When an outdoor fuse blows, a small brass rocker on top of its tube tips and releases the tube. Design the pivot that holds this rocker in its fork.

- The fork is brass, 21 mm across its outer faces, with two 4 mm walls and a 13 mm gap. Each wall ends in a round eye 12 mm across.
- One wall is bored 4.1 mm, the other 3.1 mm, in line.
- The rocker is 12 mm wide and bored 4.3 mm. It must turn 18° freely, so the fork may not be squeezed on to it.
- The worst load comes from a 200 N closing push on the tube. It reaches the pivot through the rocker as 160 N horizontally and 200 N vertically, 256 N together.
- It goes in from one side at the bench, without hand fitting, and never needs to come out.
- It stands in rain and ice for 25 years and may not corrode the brass around it.
- 20,000 are needed each year.

A plain rivet would pull the fork's walls together and jam the rocker. This one has a shoulder. Its 4 mm body is 17 mm long, which is one wall plus the gap, so the shoulder stops against the inside of the far wall. Only the 3 mm tail passes through, and peening it clamps that wall alone. The rocker keeps its 1 mm of side play and 0.3 mm in its bore.

The load spreads over the rocker's 12 mm, between wall centres 17 mm apart. Bending is 256 × (17/4 − 12/8) = 704 N·mm on 6.3 mm³, or 112 MPa, which lightly drawn phosphor bronze wire bears. The tail sees 128 N on 7.1 mm², 18 MPa in shear.

The wire is phosphor bronze C510. Brass C260 could also be cold headed and then peened without splitting, but it holds 30% zinc, and heading and peening leave it stressed. In damp air with traces of ammonia, from bird droppings or farmland, such brass can crack well within 25 years, and the pin could then lose an end. C510 heads and peens without splitting too, is at least as strong, resists this cracking and lies close enough to brass not to corrode the fork. Heading forms the 6.5 mm domed head and the step without cutting. The head sits within the 12 mm eye. The pin is drawn as fitted, with the tail spread to 4.5 mm so that it cannot pull back through its 3.1 mm hole.

The model, in FreeCAD:

```python
"""Rocker pin, phosphor bronze C510."""

import math

import FreeCAD as App
import Part
from FreeCAD import Vector

ROCKER_PIN = (4, 3, 6.5)
PIN_DOME = 2
FORK_T = 4
FORK_PLAY = 0.5
ROCKER_W = 12
FORK_W = ROCKER_W + 2 * (FORK_PLAY + FORK_T)


def pin_profile(pin, grip, wall):
    """A shouldered rivet, from the rim of its head to the far face."""
    return [(pin[2] / 2, 0), (pin[0] / 2, 0), (pin[0] / 2, wall - grip), (pin[1] / 2, wall - grip), (pin[1] / 2, -grip)]


def dome_arc(rim, z, height):
    """An arc from the rim at z to the crown on the axis, square to the axis there."""
    radius = (rim**2 + height**2) / (2 * height)
    half = math.atan(height / rim)
    crown = z + height
    middle = Vector(radius * math.sin(half), 0, crown - radius * (1 - math.cos(half)))
    return Part.Arc(Vector(rim, 0, z), middle, Vector(0, 0, crown)).toShape()


pin = ROCKER_PIN
grip = FORK_W
wall = FORK_T

peened = 0.75 * pin[1]
points = [Vector(x, 0, z) for x, z in pin_profile(pin, grip, wall) + [(peened, -grip)]]
edges = [Part.makeLine(a, b) for a, b in zip(points, points[1:])]
edges.append(dome_arc(peened, -grip, -PIN_DOME))
edges.append(Part.makeLine(Vector(0, 0, -grip - PIN_DOME), Vector(0, 0, PIN_DOME)))
edges.append(dome_arc(pin[2] / 2, 0, PIN_DOME))
profile = Part.Face(Part.Wire(edges))

result = profile.revolve(Vector(0, 0, 0), Vector(0, 0, 1), 360)
Part.show(result)
```
